At the top of a medical stand's fixed column, this part guides and clamps a sliding 25 mm mast. Take the column tube's upper end as datum: the tube is 38 mm outside and 35 mm inside, a plastic guide sleeve of 29.08 mm outside diameter, pressed into this part, reaches from the datum to 32 mm above it, and three M8 screws act on the mast 12 mm above it, at 0°, 90° and 180°. A bush of 34.7 mm diameter on the mast's foot must be stopped at the datum so that the mast cannot be pulled out. The mast brings up to 25 N m of bending, staff work two of the screws by hand many times a day (a lever's of 304 stainless at 0° and a knob's of plain steel at 180°), and the part is wiped with disinfectant; we build 500 stands a year.

Three jobs share one axis here: holding the tube, seating the sleeve and backing the screws. One turned piece of 304 stainless keeps them aligned, welds to a stainless column and needs only polishing. But the lever's screw is 304 too, and dry 304 threads gall on each other and can seize when worked daily. So both hand screws go in with anti-seize paste on their threads, renewed at each service. Their tips are kept clean of it, because they hold the mast by friction.

A socket 15 mm deep slips over the tube with 0.1 mm of play. Above it, the 29 mm sleeve seat leaves a step inside the tube's 35 mm bore, and the mast's bush meets that step as its upper stop. A 25.6 mm opening at the top clears the mast but holds the sleeve down.

The outside diameter is 45 mm, because (45 − 29) / 2 = 8 mm of wall gives each M8 screw a thread as long as its diameter. A thin tube wall could not do that. The socket and sleeve seat are bored from one end in one chucking. The three cross holes are then tapped in a jig. Chamfers of 1.5 mm take the edges off for the hands.

The part in OpenSCAD (millimetres):

```openscad
// Collar. Z points up from the socket's lower end; the column tube's upper end, the brief's datum, lies at z = 15.

$fn = 96;
eps = 0.01;

LEAD_IN = 0.5;

OUTER_D = 38;
COLLAR_D = 45;
COLLAR_L = 50;
COLLAR_SOCKET = 15;
COLLAR_CHAMFER = 1.5;
CLAMP_RISE = 27;
CLAMP_D = 8;  // M8
INNER_D = 25;
LINER_D = 29;
LINER_L = 32;

COLLAR_ANGLES = [0, 90, 180];  // lever, set screw that keeps the mast from turning, knob

// Half section: x is the radius, y the height
module collar_section() {
    socket_r = (OUTER_D + 0.1) / 2;
    collar_r = COLLAR_D / 2;
    inner_r = (INNER_D + 0.6) / 2;
    liner_r = LINER_D / 2;

    polygon([
        [socket_r, LEAD_IN],
        [socket_r + LEAD_IN, 0],
        [collar_r - COLLAR_CHAMFER, 0],
        [collar_r, COLLAR_CHAMFER],
        [collar_r, COLLAR_L - COLLAR_CHAMFER],
        [collar_r - COLLAR_CHAMFER, COLLAR_L],
        [inner_r + LEAD_IN, COLLAR_L],
        [inner_r, COLLAR_L - LEAD_IN],
        [inner_r, COLLAR_SOCKET + LINER_L],
        [liner_r, COLLAR_SOCKET + LINER_L],
        [liner_r, COLLAR_SOCKET + LEAD_IN],
        [liner_r + LEAD_IN, COLLAR_SOCKET],
        [socket_r, COLLAR_SOCKET]
    ]);
}

// A cross hole from the axis out through one wall
module cross_hole(angle) {
    translate([0, 0, CLAMP_RISE])
        rotate([0, 90, angle])
            cylinder(d = CLAMP_D, h = COLLAR_D / 2 + eps);
}

difference() {
    rotate_extrude() collar_section();

    // Lever and knob go in with anti-seize paste on their threads, and none on their tips
    for (a = COLLAR_ANGLES) cross_hole(a);
}
```
